A robot carries steel rings, 400 mm across, 44 mm thick and 27 kg, by their rim. This part is the gripper's body: it must bear the ring in any attitude, and up to three times its weight when the robot brakes. Datums are the mounting face and the ring's middle plane. The face takes four M8 screws on 22 by 40 mm, put in from the ring's side. The ring's centre lies 223 mm ahead. On one side of the ring a steel jaw, 54 mm long, 80 mm wide and 15 mm thick, moves 18 mm away from it on two 12 mm pins, 58 mm ahead and 56 mm apart. An air cylinder drives it, 61 mm ahead, with four M8 screws on a 60 mm square; its 20 mm rod stands out 41 mm when the jaw touches the ring. It presses the jaw on the ring with up to 2380 N: 2180 N from air at 7 bar and 200 N from its spring. We make 1,500 a year.

Throat, jaw guide and cylinder seat all lie in one side view, so the body can be a profile. At 1,500 a year, 80 mm each, that is 120 m of extruded 6063-T6, sawn to length, then milled at the finger's end and drilled. Milling it from block would turn about half of the metal into chips.

The throat is 45 mm wide, 1 mm more than the ring. The finger under the ring is 14 mm thick. The ring's overhang presses its end with about 780 N, which bends the root with 22 MPa, or 65 MPa when the robot brakes. The jaw presses the ring on the finger with 2380 N, 41 mm from the root, which adds 37 MPa: 59 MPa in all, or at most 102 MPa when the robot brakes. At this thickness the alloy yields at some 160, so the finger holds.

The jaw's pocket is 58 mm long, which leaves 2 mm at each end, and the jaw stops 2 mm short of its roof. That roof is 21 mm thick and holds guide pins and cylinder.

The mounting plate is 20 mm thick, with the screw heads sunk 9 mm out of the ring's way. The finger's end has 22 mm corners, so it finds its way under the rim.

The model, in CadQuery:

```python
"""Gripper finger. x runs from the robot's wrist centre, so the mounting face is at x = 184; the ring's middle plane is y = 0, and the jaw is on the +y side."""

import cadquery as cq

TIGHT = 0.02  # of a bearing or pin in its seat
PITCH = {3: 0.5, 4: 0.7, 5: 0.8, 6: 1, 8: 1.25, 10: 1.5, 12: 1.75, 16: 2, 20: 2.5}
TAP_DRILL = {3: 2.5, 4: 3.3, 5: 4.2, 6: 5, 8: 6.8, 10: 8.5, 12: 10.2, 16: 14, 20: 17.5}
CLEAR = {3: 3.4, 4: 4.5, 5: 5.5, 6: 6.6, 8: 9, 10: 11, 12: 13.5, 16: 17.5, 20: 22, 24: 26}


def corners(u, v):
    return [(u, v), (-u, v), (-u, -v), (u, -v)]


def tapped_bit(d, depth):
    """The thread's full diameter, the tap drill's run-out and its point, down from z = 0."""
    r, core = d / 2, TAP_DRILL[d] / 2
    drilled = depth + 3 * PITCH[d]
    return (
        cq.Workplane("XZ")
        .polyline([(0, 0), (r, 0), (r, -depth), (core, -depth), (core, -drilled), (0, -drilled - 0.6 * core)])
        .close()
        .revolve(360, (0, 0, 0), (0, 1, 0))
        .val()
    )


GRIP_BACK, GRIP_THROAT, GRIP_H, FINGER_TIP, POST_TIP, FINGER_R = 184, 204, 80, 280, 288, 22
RING_T = 44
FINGER_Y = (-36, -RING_T / 2)
RIB_Y = RING_T / 2 + 1
POST_Y = (57, 78)
JAW_X = (220, 274)
CYLINDER_SEAT = cq.Plane(origin=(245, POST_Y[1], 0), xDir=(1, 0, 0), normal=(0, 1, 0))
CYLINDER_BOLTS = corners(30, 30)
GUIDE_PINS = [(-3, 28), (-3, -28)]
GRIP_BOLTS = corners(11, 20)
# corners (x, y) or (x, y, radius)
GRIPPER_SECTION = [
    (GRIP_BACK, FINGER_Y[0], 3),
    (FINGER_TIP, FINGER_Y[0]),
    (FINGER_TIP, FINGER_Y[1] - 2),
    (FINGER_TIP - 4, FINGER_Y[1]),
    (GRIP_THROAT, FINGER_Y[1], 2),
    (GRIP_THROAT, RIB_Y, 2),
    (JAW_X[0] - 2, RIB_Y, 1),
    (JAW_X[0] - 2, POST_Y[0], 2),
    (JAW_X[1] + 2, POST_Y[0], 2),
    (JAW_X[1] + 2, RIB_Y, 1),
    (POST_TIP - 5, RIB_Y),
    (POST_TIP, RIB_Y + 3),
    (POST_TIP, POST_Y[1], 2),
    (GRIP_THROAT, POST_Y[1], 3),
    (GRIP_BACK, 36, 3),
]

body = cq.Workplane("XY").polyline([p[:2] for p in GRIPPER_SECTION]).close().extrude(GRIP_H / 2, both=True)
for x, y, r in (p for p in GRIPPER_SECTION if len(p) == 3):
    body = body.edges(cq.selectors.NearestToPointSelector((x, y, 0))).fillet(r)

# the finger's round tip
rounded = (
    cq.Workplane("XZ")
    .moveTo(FINGER_TIP / 2, 0)
    .rect(FINGER_TIP, GRIP_H)
    .extrude(-FINGER_Y[0])
    .edges("|Y")
    .fillet(FINGER_R)
)
tip = (
    cq.Workplane("XZ")
    .moveTo((FINGER_TIP - FINGER_R + POST_TIP) / 2, 0)
    .rect(POST_TIP - FINGER_TIP + FINGER_R, 2 * GRIP_H)
    .extrude(-FINGER_Y[0])
    .cut(rounded)
)
body = body.cut(tip)

body = (
    body.copyWorkplane(cq.Workplane("YZ", origin=(GRIP_THROAT, 0, 0)))
    .pushPoints(GRIP_BOLTS)
    .cboreHole(CLEAR[8], 14, 9)
)

bit = tapped_bit(8, 13)
threads = cq.Workplane(CYLINDER_SEAT).pushPoints(CYLINDER_BOLTS).eachpoint(lambda loc: bit.moved(loc), True)
body = body.cut(threads)

post_t = POST_Y[1] - POST_Y[0]
body = body.copyWorkplane(cq.Workplane(CYLINDER_SEAT)).pushPoints([(0, 0)]).hole(22, post_t)
body = body.copyWorkplane(cq.Workplane(CYLINDER_SEAT)).pushPoints(GUIDE_PINS).hole(12 - TIGHT, post_t)

result = body
```
